At each end of a centre wing, the outer wing's joiner tube sits in a sleeve beside the main spar and puts 8.3 kN of shear into the spar's web at 3.8 g. The web is 9 mm plywood and can't take this alone. It needs reinforcement on its front face, between two carbon caps 88.2 mm apart. Lengths run inboard from the web's outer end. The sleeve reaches to 444 mm. Ribs 4 mm thick cross at 116.5 and 431.5, each in a notch 12 mm deep from the upper cap. The reinforcing parts are bonded in pairs, one on the other, a pair at each end of the wing. With 40 aircraft a year that makes 160.

Shear decides this part, and the weak place is where a rib's notch leaves 76 mm of height. There the 9 mm web alone would see 8,300 / (9 × 76) = 12 MPa, more than plywood bears through its panel. With two added layers of 8 mm the wood is 25 mm thick and the stress drops to 4.4 MPa.

I use plywood again, so that glue, stiffness and swelling match the web. It is laser-cut to 481.5 × 88.2 mm and fills the height from cap to cap, which also widens the bond to both caps. The length runs 37.5 mm past the sleeve's inner end, so the load has left the sleeve before the section gets thinner.

The two rib notches are 12 mm deep and 4.15 mm wide. Below them the sheet is unbroken from end to end.

The part in build123d (millimetres):

```python
"""Centre web doubler.

x runs outboard from the aircraft's middle, y up from the wing's chord plane.
The web's outer end, from which the brief measures inboard, is at x = 1021.5.
"""

import math
from build123d import *

SLOT = 0.15  # play of slotted plywood joints
WING_THICK, WING_CAMBER, NOSE = 0.132, 0.025, 0.008  # the nose runs out with draft over this share of the chord
ROOT_X, ROOT_LE, ROOT_TE = 130, 776, -26
JOINT_X, JOINT_LE, JOINT_TE = 1030, 730, 0
PANEL_X, PANEL_LE, PANEL_TE = 3040, 602, 90
SPAR_Y = 500
CENTRE_CAP, OUTER_CAP, CAP_WIDTH, OUTER_CAP_WIDTH = 3, 2, 40, 25  # carbon strips: 430 MPa at the root under 3.8 g and 230 kg
NOTCH = 12  # a rib crosses the web in a notch no deeper than this
CENTRE_RIBS = {"Root rib": (115.5, 9), "Centre rib": (350, 4), "Sleeve rib": (590, 4), "Stub rib": (905, 4), "End rib": (JOINT_X - 5.5, 6)}  # x, thickness
OUTER_RIBS = {"Joint rib": (JOINT_X + 3.5, 6), "Wing rib A": (1250, 4), "Wing rib B": (1475, 4), "Wing rib C": (1720, 3), "Wing rib D": (1960, 4),
              "Wing rib E": (2250, 3), "Wing rib F": (2830, 3), "Tip rib": (2990, 4)}
WEB_END = JOINT_X - 8.5
CENTRE_DOUBLER = (8, 540, WEB_END, 2)
Z = Vector(0, 0, 1)


def height(s, side, thick, camber, nose=NOSE):
    """NACA four-digit ordinate at the chord fraction s, as a share of the chord."""
    root = s * math.sqrt(math.hypot(1, nose) / math.hypot(s, nose))
    half = 5 * thick * (0.2969 * root - 0.126 * s - 0.3516 * s**2 + 0.2843 * s**3 - 0.1036 * s**4)
    return max(half + side * camber * (1 - ((s - 0.4) / (0.4 if s < 0.4 else 0.6)) ** 2), 0)


def wing_edges(x, panel=None):
    """Leading and trailing edge at x, of the centre (0) or the outer (1) panel."""
    corners = ((ROOT_X, ROOT_LE, ROOT_TE), (JOINT_X, JOINT_LE, JOINT_TE), (PANEL_X, PANEL_LE, PANEL_TE))
    (x0, le0, te0), (x1, le1, te1) = corners[int(x >= JOINT_X) if panel is None else panel:][:2]
    t = (max(x, ROOT_X) - x0) / (x1 - x0)
    return le0 + (le1 - le0) * t, te0 + (te1 - te0) * t


def wing_z(x, y, side):
    """Height of the inner face of the wing's upper (1) or lower (-1) skin."""
    le, te = wing_edges(abs(x))
    return side * min(le - te, JOINT_LE - JOINT_TE) * height((le - y) / (le - te), side, WING_THICK, WING_CAMBER)


def spar_z(x, side):
    """Outer face of the upper (1) or lower (-1) spar cap. A cap is straight and touches the skin at its ends; thickened epoxy fills the rest."""
    room = lambda at, width: min(side * wing_z(at, SPAR_Y + k * width / 2, side) for k in (1, -1)) - 0.02
    if x < JOINT_X:
        return side * min(room(0, CAP_WIDTH), room(JOINT_X, CAP_WIDTH))
    root, tip = room(JOINT_X, OUTER_CAP_WIDTH), room(PANEL_X, OUTER_CAP_WIDTH)
    return side * (root + (tip - root) * (x - JOINT_X) / (PANEL_X - JOINT_X))


def window(x0, x1, y0, y1, r=0, mode=Mode.SUBTRACT):
    with Locations(((x0 + x1) / 2, (y0 + y1) / 2)):
        RectangleRounded(abs(x1 - x0), abs(y1 - y0), r, mode=mode) if r else Rectangle(abs(x1 - x0), abs(y1 - y0), mode=mode)


def polygon(*corners, mode=Mode.ADD):
    add(upward(Wire.make_polygon([Vector(c) for c in corners])), mode=mode)


def upward(wire):
    face = Face(wire)
    return face if face.normal_at().Z > 0 else -face


def drill(d, start, direction, depth):
    add(Solid.make_cylinder(d / 2, depth, Plane(start, z_dir=direction)), mode=Mode.SUBTRACT)


def plate(outline, thickness, *cross_holes):
    """A flat piece, its middle on z = 0; cross_holes are drilled in its edge."""
    with BuildPart() as piece:
        extrude(outline.sketch.moved(Pos(0, 0, -thickness / 2)), thickness, dir=Z)
        for hole in cross_holes:
            drill(*hole)
    return piece.part


def spar_cap(x):
    """Width and thickness of the caps at x."""
    return (CAP_WIDTH, CENTRE_CAP) if abs(x) < JOINT_X else (OUTER_CAP_WIDTH, OUTER_CAP)


def web_edge(x, side):
    return spar_z(x, side) - side * spar_cap(x)[1]


def slot_from_top(x, width, floor):
    window(x - (width + SLOT) / 2, x + (width + SLOT) / 2, floor, floor + 100)


def web_outline(x0, x1, ribs):
    """Between the caps, notched for the ribs that cross it."""
    polygon(*((x, web_edge(x, side)) for x, side in ((x0, -1), (x1, -1), (x1, 1), (x0, 1))))
    for x, thickness in ribs:
        if x0 < x < x1:
            slot_from_top(x, thickness, web_edge(x, 1) - NOTCH)


doubler = CENTRE_DOUBLER

with BuildSketch() as outline:
    web_outline(*doubler[1:3], (*CENTRE_RIBS.values(), *OUTER_RIBS.values()))

result = plate(outline, doubler[0])
```
